Beside a robot's column hangs a plastic cable chain whose moving end must follow the lifting carriage. An arm connects the two. Datum: the front corner of the carriage plate's side edge; distances run back toward the column and outward.
- Carriage plate 15 mm thick; two M6 screws in its edge, 7.5 mm back, one 11 mm above and one 11 mm below the arm's middle.
- Chain end: 76 mm wide, from 4 to 80 mm outward. Its flat face lies 76 mm back and is held by two M5 x 8 screws at 29 and 55 mm outward, through a 1.5 mm floor.
- The screws go in from the chain's side, where no nut can be held.
- Pull up or down: 100 N if the chain snags.
- Dusty hall; no painting after assembly.
- 100 a year.

Two faces at right angles have to be joined, so one bend in a flat strip is enough. At 100 a year, laser cutting and a press brake need no tooling of their own.

The strip is S235, 5 mm thick and 46 mm wide. One leg lies on the carriage edge and runs back 76 mm; the other turns outward to 82 mm, just past the chain. The inside bend radius is 5 mm.

Thickness comes from the chain's screws. They need threads in the arm itself, and 5 mm gives M5 six turns. The width leaves 8.5 mm beyond each carriage hole. It also stands the strip on edge against the pull: 100 x 76/1,763 = 4 MPa. The chain's middle lies 39.5 mm outward of that leg and twisting adds 100 x 39.5/383 = 10 MPa in shear.

The carriage holes are 7 mm for M6, which lets the arm be set square to the chain. Zinc plating protects it without paint in the threads.

The part in CadQuery (millimetres):

```python
"""Lift tow arm."""

import cadquery as cq

COLUMN_W = 400
FACE_X = COLUMN_W / 2
LIFT_GUIDE_TOTAL = 42
LIFT_GUIDE_PAD = (40, 13)
FACE_ALLOWANCE = 1
CARRIAGE_X = FACE_X + LIFT_GUIDE_PAD[1] + LIFT_GUIDE_TOTAL - FACE_ALLOWANCE
CARRIAGE_W = 440
CARRIAGE_T = 15
BEAM_X = CARRIAGE_X + CARRIAGE_T
LIFT_CARRIER_HEIGHT = 36
LIFT_CARRIER_RADIUS = 100
LIFT_LOOP = (75, 262, 640)
CARRIER_SCREWS = 26
TAB = (102, 46, 8)
TOW_T = 5
TOW_W = 46
TOW_SCREWS = 22

LIFT_TOW_X = LIFT_LOOP[0] + LIFT_CARRIER_RADIUS + LIFT_CARRIER_HEIGHT / 2 - BEAM_X
LIFT_TOW_Y = FACE_X + TAB[0] - CARRIAGE_W / 2

# the bent strip, with an inside radius of its own thickness
arm = (
    cq.Workplane("XY")
    .polyline([
        (0, 0),
        (0, TOW_T),
        (LIFT_TOW_X + TOW_T, TOW_T),
        (LIFT_TOW_X + TOW_T, LIFT_TOW_Y),
        (LIFT_TOW_X, LIFT_TOW_Y),
        (LIFT_TOW_X, 0),
    ])
    .close()
    .extrude(TOW_W)
    .edges(cq.selectors.NearestToPointSelector((LIFT_TOW_X + TOW_T, TOW_T, TOW_W / 2)))
    .fillet(TOW_T)
    .edges(cq.selectors.NearestToPointSelector((LIFT_TOW_X, 0, TOW_W / 2)))
    .fillet(2 * TOW_T)
)

# clearance holes for the carriage screws
carriage_holes = (
    cq.Workplane("XZ", origin=(-CARRIAGE_T / 2, TOW_T, TOW_W / 2))
    .rarray(1, TOW_SCREWS, 1, 2)
    .circle(7 / 2)
    .extrude(TOW_T)
)

# tapped holes for the cable carrier
carrier_holes = (
    cq.Workplane("YZ", origin=(LIFT_TOW_X, LIFT_LOOP[1] - CARRIAGE_W / 2, TOW_W / 2))
    .rarray(CARRIER_SCREWS, 1, 2, 1)
    .circle(5 / 2)
    .extrude(TOW_T)
)

result = arm.cut(carriage_holes).cut(carrier_holes)
```
